Inside a robot's driven wheel, a fixed axle carries the wheel's bearings and the motor's stator, and leads a 7 mm cable in from its inner end. The cable parts in the bore into leads of 3 mm and less, which are potted in resin against water and come out between the inner bearing and the stator. Positions in mm run outward from the wheel's middle plane: a clamp with jaws 14 apart grips from -80 to -50, a 17 mm shaft seal runs at -49 to -42, bearings sit at -41 to -31 (bore 17) and 15 to 24 (bore 15), and the stator's hub, bore 17.02, spans -21.5 to 11 on a 5 x 5 x 28 key. It sees 750 N across the middle plane and 26 N m of torque, works on wet roads, and must stay in if the clamp loosens; 200 are made a year.

Wet roads and a running seal call for stainless steel, and 303 turns well. The axle is turned from bar, 108.5 mm long.

The weakest section is at the clamp: 14 mm across the flats, with an 8 mm bore. There 750 N x 50 mm = 37.5 N m gives about 95 MPa, and the torque of 26 N m adds about 42 MPa of shear: together √(95² + 3 x 42²) = 120 MPa. Annealed 303 yields at 190 MPa or more, so the axle holds with a factor of 1.6.

A 22 mm collar from -31 to -21.5 is the shoulder for both the inner bearing and the stator's hub. The leads' exit, a slot of 10 x 7.5, is cut through this collar, where the axle is thickest, and runs on 1 mm under the inner bearing, which keeps the other 9 mm of its seat there. The bore stops under the collar, so the keyed part stays solid.

The keyway is 3 mm deep. A circlip groove at 11 holds the hub, and another behind the clamp keeps the axle in. The outer journal's shoulder ends 0.2 mm short of its bearing, so the two bearings are never pinched against each other.

The part in CadQuery (millimetres):

```python
"""Motor axle."""

import math
import cadquery as cq

SIDES = (-1, 1)
REAR_Y = 272
UPRIGHT_YS = (192, 222)
AXLE_D, AXLE_FLATS, AXLE_GRIP, JOURNAL_D = 17, 14, 35, 15
B6003 = (17, 35, 10)
B6002 = (15, 32, 9)
INNER_BEARING_AT, OUTER_BEARING_AT = -41, 15
WEB_AT = -21.5
CARRIER_HUB = (28, 11)
KEY, KEY_DEPTHS, KEY_AT = (28, 5, 5), (3, 2.3), -5.5  # DIN 6885 A; 66 MPa on its flank at 26 N m, and the retaining compound in the hub's bore alone holds 140 N m
AXLE_BORE, LEAD_SLOT, LEAD_SLOT_AT = 8, (10, 7.5), -27
SLIP = 0.01
END_FLOAT = 0.2
CIRCLIPS = {17: 16.2, 15: 14.3}  # DIN 471 grooves, 1.1 wide


def section(points):
    """A closed outline; on XZ it is the (radius, height) half section of a round piece."""
    return cq.Workplane("XZ").polyline(points).close()


def circlip_groove(d, z):
    return [((d - SLIP) / 2, z), (CIRCLIPS[d] / 2, z), (CIRCLIPS[d] / 2, z + 1.1), ((d - SLIP) / 2, z + 1.1)]


REAR_SHOULDER = UPRIGHT_YS[1] - REAR_Y
AXLE_R, JOURNAL_R, AXLE_COLLAR_R = (AXLE_D - SLIP) / 2, (JOURNAL_D - SLIP) / 2, 11
JOURNAL_AT, AXLE_TIP = OUTER_BEARING_AT - END_FLOAT, OUTER_BEARING_AT + B6002[2] - 0.5
MOTOR_AXLE_END, AXLE_CLIP = REAR_SHOULDER - AXLE_GRIP, UPRIGHT_YS[1] - UPRIGHT_YS[0] + 1.4  # a circlip behind the clamp keeps the axle in
MOTOR_AXLE_PROFILE = [
    (0, MOTOR_AXLE_END), (AXLE_R - 1, MOTOR_AXLE_END), (AXLE_R, MOTOR_AXLE_END + 1), *circlip_groove(AXLE_D, REAR_SHOULDER - AXLE_CLIP),
    (AXLE_R, INNER_BEARING_AT + B6003[2]), (AXLE_COLLAR_R, INNER_BEARING_AT + B6003[2]), (AXLE_COLLAR_R, WEB_AT), (AXLE_R, WEB_AT), *circlip_groove(AXLE_D, CARRIER_HUB[1]),
    (AXLE_R, JOURNAL_AT - 0.3), (AXLE_R - 0.3, JOURNAL_AT), (JOURNAL_R, JOURNAL_AT), (JOURNAL_R, AXLE_TIP - 0.6), (JOURNAL_R - 0.6, AXLE_TIP), (0, AXLE_TIP)]
AXLE_BORE_DEPTH = WEB_AT - 2 - MOTOR_AXLE_END


def slot(length, width, y, z, depth):
    """A slot along the axle, from height y outwards."""
    return cq.Workplane(cq.Plane((0, y, z), (0, 0, 1), (0, 1, 0))).slot2D(length, width).extrude(depth)


flats = (
    cq.Workplane("XY", origin=(0, 0, MOTOR_AXLE_END))
    .pushPoints([(0, j * (AXLE_FLATS + 10) / 2) for j in SIDES])
    .box(30, 10, AXLE_GRIP, centered=(True, True, False))
)

bore_r, bore_end = AXLE_BORE / 2, MOTOR_AXLE_END + AXLE_BORE_DEPTH
bore = section([
    (0, MOTOR_AXLE_END), (bore_r, MOTOR_AXLE_END), (bore_r, bore_end),
    (0, bore_end + bore_r / math.tan(math.radians(140 / 2))),
]).revolve(360, (0, 0, 0), (0, 1, 0))

axle = (
    section(MOTOR_AXLE_PROFILE)
    .revolve(360, (0, 0, 0), (0, 1, 0))
    .cut(flats)
    .cut(bore)
    .cut(slot(*LEAD_SLOT, 0, LEAD_SLOT_AT, AXLE_COLLAR_R))
    .cut(slot(KEY[0], KEY[1], AXLE_D / 2 - KEY_DEPTHS[0], KEY_AT, KEY[2]))
)

result = axle
```
